When one pole of a two-pole breaker trips, or a solenoid between the poles fires, this part turns 8 degrees and carries the motion through the wall to both latches. The wall is 8.4 mm thick and made of two halves that close round a slot 4.4 mm wide, each with a 4.25 mm bearing hole; from that axis the slot reaches 24.5 mm down, 4.2 mm up and 4.5 mm back, and its front face, 15.2 mm forward between 17.5 and 24.5 mm down, is the stop. A 1.8 mm plunger pin pushes forward with about 4 N over 3 mm, starting 21.6 mm below and 9.0 mm in front of the axis, while a 2.9 mm thick cam with a 4 mm D-shaped bore, flat 1.2 mm from centre, goes on at each end after the halves are joined and brings up to 87 N mm (7.5 N × 11.6 mm); yearly need is 300,000.

A lever between two bearings, with a cam outside each, can only be assembled if the cams go on last. So the lever and shaft are one injection moulding in glass-filled PBT, a thermoplastic, and the shaft ends are hot-staked over the cams into heads 5.2 mm across and 0.6 mm high.

The shaft is 4 mm thick and round through the wall. Its flats start 0.15 mm outside the wall, which leaves the bar 0.3 mm of end play, so that staking can't clamp the cams against the wall. They drive the cams by shape, so the torque does not depend on the stakes.

The plunger's 4 N at 21.6 mm gives 86 N mm, and its 3 mm of travel turns the bar 8 degrees. The lever is 4 mm thick, which leaves 0.2 mm on each side in the slot, and tapers from 5.5 mm at the hub to a toe of 2 mm radius. The toe's front is cut flat at 8 degrees, so it meets the stop face squarely at the end of the turn.

CAD program (build123d, mm):

```python
"""Trip bar. X runs back, Y up and Z along the shaft, whose axis is at (17.5, 67); Z = 0 is the middle of the wall."""

from math import atan2, cos, degrees, dist, radians, sin
from build123d import *

PITCH = 25.4
HALF = PITCH / 2
DRAFT = 0.5
ROOM = 8.5
MODULE_Z = 38
LATCH_Z = 61.5
SHAFT, SHAFT_D, SHAFT_FLAT, SHAFT_TURN, CAM_T, TOE_R, TOE_STOP = (17.5, 67), 4, 1.2, 8, 2.9, 2, 2.3
COIL_Z = 45.4
PLUNGER_Y = 8.5
CUT = Mode.SUBTRACT


def polar(origin, length, angle):
    return origin[0] + length * cos(radians(angle)), origin[1] + length * sin(radians(angle))


def bearing(start, end):
    return degrees(atan2(end[1] - start[1], end[0] - start[0]))


def turned(point, centre, angle):
    return polar(centre, dist(centre, point), bearing(centre, point) + angle)


def rect(u0, u1, v0, v1):
    return [(u0, v0), (u1, v0), (u1, v1), (u0, v1)]


def outline(points, radius=0):
    """A polygon with rounded corners; a third number gives a corner its own radius."""
    with BuildSketch() as sketch:
        Polygon(*[p[:2] for p in points], align=None)
        for u, v, *own in points:
            if r := (own or [radius])[0]:
                fillet(sketch.vertices().sort_by_distance((u, v))[0], r)
    return sketch.face()


def disc(centre, d):
    return Pos(*centre) * Face(Wire.make_circle(d / 2))


def drafted(face, start, end, mode=Mode.ADD, plane=Plane.XY):
    """Extrudes a moulded feature, which narrows by the draft from start to end."""
    prism = Solid.extrude(face, (0, 0, abs(end - start)))
    prism = prism.draft(prism.faces().filter_by(Axis.Z, reverse=True), Plane.XY, DRAFT)
    add(plane.offset(start) * (prism if end > start else prism.mirror(Plane.XY)), mode=mode)


def straight(face, start, end, mode=Mode.ADD, plane=Plane.XY):
    extrude(plane.offset(start) * face, end - start, mode=mode)


def shaft_section(play=0):
    with BuildSketch() as section:
        Circle(SHAFT_D / 2 + play)
        split(bisect_by=Plane.YZ.offset(SHAFT_FLAT + play), keep=Keep.BOTTOM)
    return Pos(*SHAFT) * section.face()


staked = True

toe = (PLUNGER_Y - TOE_R, COIL_Z)
across, journal = bearing(SHAFT, toe) + 90, HALF - ROOM + 0.15
end = journal + CAM_T
head, height = (disc(SHAFT, 5.2), 0.6) if staked else (shaft_section(), 1.2)
with BuildSketch() as lever:
    add([disc(SHAFT, 7), disc(toe, 2 * TOE_R)])
    Polygon(polar(SHAFT, 2.5, across), polar(SHAFT, -3, across), polar(toe, -1.9, across), polar(toe, 0.5, across), align=None)
    add(outline([turned(corner, SHAFT, SHAFT_TURN) for corner in rect(0, TOE_STOP, MODULE_Z, LATCH_Z)]), mode=CUT)  # this flat meets the housing
with BuildPart() as bar:
    for side in -1, 1:
        drafted(lever.face(), 0, side * 2)
        straight(disc(SHAFT, SHAFT_D), 0, side * journal)
        straight(shaft_section(), side * journal, side * end)
        straight(head, side * end, side * (end + height))

result = bar.part
```
